- Last mechanical stop of a robot joint. If the control fails, the arm runs into this pin.
- It must absorb 219 J, the arm's energy with its motor off, while the arm moves 9 mm further, without breaking off.
- Seat, in cast aluminium: a bore 20 H7, 40 deep, then an M10 thread at least 12 long. Heights count from the bore's mouth.
- The arm strikes between 11.5 mm up and the pin's top.
- A soft sleeve, 20 mm outside, is bonded round the part that stands out.
- A frame passes 23 mm above the mouth at some places.
- After a crash the pin is changed from above, with one hand tool.
- 1,600 a year, four to a robot. Dry indoor air.

A pin that stayed rigid would pass the whole blow to the aluminium, so this one is meant to bend. I take 42CrMo4, turned, then hardened and tempered to about 32 HRC, where it yields near 900 MPa and still bends without cracking.

The upper part is 14 mm across and 18 high. It bends at 14³ / 6 x 900 = 410 N m. Struck near the top, 15.2 mm above the root radius, that is 27 kN, and over 9 mm it absorbs 243 J. A 13 mm pin would absorb only 195 J.

Below the mouth the pin thickens to 19.9 mm and fills the full 40 mm of the bore, which spreads the moment over the soft casting. A 2 mm radius joins the two diameters, so that the bend doesn't start at a sharp corner.

An M10 tail pulls the foot down on the bore's floor. A 6 mm hexagon socket in the top takes the key.

CAD program (build123d, mm):

```python
"""Stop pin."""

from math import cos, pi, radians, sin, tan
from typing import NamedTuple
from build123d import *

UP = (0, 0, 1)
DOWN = (0, 0, -1)
PITCH = {3: 0.5, 4: 0.7, 5: 0.8, 6: 1, 8: 1.25, 10: 1.5, 32: 1.5, 36: 1.5}


class Holes(NamedTuple):
    """Like holes: their mouths, the way in, the size (of the thread, if tapped), the depth, and a counterbore's diameter and depth."""
    at: list
    way: tuple
    d: float
    depth: float
    tapped: bool = False
    blind: bool = False
    sunk: tuple = (0, 0)

    @property
    def drill(self):
        return round((self.d - PITCH[self.d]) * 20 + 0.1) / 20 if self.tapped else self.d

    @property
    def drill_depth(self):
        return self.depth + (3 * PITCH[self.d] if self.tapped and self.blind else 0)

    def from_other_side(self):
        return self._replace(at=[tuple(Vector(p) + Vector(self.way) * self.depth) for p in self.at], way=tuple(-v for v in self.way), sunk=(0, 0))


def on_circle(d, count, z, first=0, x=0):
    return at_angles(d, [first + 360 * k / count for k in range(count)], z, x)


def at_angles(d, angles, z, x=0):
    return [(x + d / 2 * cos(radians(a)), d / 2 * sin(radians(a)), z) for a in angles]


lead_in = 0.5
bumper_h = 18
glue_play = 0.1
pin_d, pin_key, pin_key_depth = 14, 6, 6
pin_foot_d = 20
pin_root = 2
pin_seat = 40
pin_thread = 10
pin_thread_l = 11
pin_relief = (7.7, 3)


def chamfered(corners):
    """A half section (r, z); a third number is the chamfer of that corner."""
    points = []
    for before, corner, after in zip(corners[-1:] + corners[:-1], corners, corners[1:] + corners[:1]):
        here = Vector(*corner[:2])
        points += [here + (Vector(*p[:2]) - here).normalized() * corner[2] for p in (before, after)] if len(corner) > 2 else [here]
    return [(p.X, p.Y) for p in points]


def half_section(corners):
    return Face(Wire.make_polygon([(r, 0, z) for r, z in chamfered(corners)]))


def drill(*patterns):
    """Holes with their threads, counterbores and drill points."""
    for h in patterns:
        r, above = h.drill / 2, 2 if h.sunk[1] else 0
        steps = [(0, above), (h.sunk[0] / 2, above), (h.sunk[0] / 2, -h.sunk[1]), (h.d / 2, -h.sunk[1])] if h.sunk[1] else [(0, 0), (h.d / 2, 0)]
        steps += [(h.d / 2, -h.depth)] + ([(r, -h.depth), (r, -h.drill_depth)] if h.tapped and h.blind else [])
        steps += [(0, -h.drill_depth - h.blind * r / tan(radians(59)))]
        tool = Solid.revolve(half_section(steps), 360, Axis.Z)
        with Locations(*[Plane(p, z_dir=-Vector(h.way)).location for p in h.at]):
            add(tool, mode=Mode.SUBTRACT)


def edges_at(shape, z):
    return shape.edges().filter_by(lambda e: all(abs(e.position_at(t).Z - z) < 0.01 for t in (0, 0.3, 0.6, 1)))


def pin_section(relief_d):
    foot, tip, relief_z = (pin_foot_d - glue_play) / 2, -pin_seat - pin_thread_l, -pin_seat - pin_relief[1]
    relief = [(pin_thread / 2, relief_z), (relief_d / 2, relief_z)] if relief_d < pin_thread else []
    return [(0, tip), (pin_thread / 2, tip, 1), *relief, (relief_d / 2, -pin_seat), (foot, -pin_seat, lead_in), (foot, 0, 0.3), (pin_d / 2, 0), (pin_d / 2, bumper_h, 0.8), (0, bumper_h)]


pin_socket = Holes([(0, 0, bumper_h)], DOWN, pin_key, pin_key_depth + 1, blind=True)


def hexagon(across, z0, z1, mode=Mode.ADD):
    extrude(Pos(0, 0, z0) * Face(Wire.make_polygon(on_circle(across / cos(pi / 6), 6, 0))), z1 - z0, UP, mode=mode)


with BuildPart() as p:
    revolve(half_section(pin_section(pin_relief[0])), Axis.Z)
    fillet(edges_at(p.part, 0).sort_by(SortBy.LENGTH)[0], pin_root)
    drill(pin_socket)
    hexagon(pin_key, bumper_h - pin_key_depth, bumper_h, Mode.SUBTRACT)

result = p.part
```
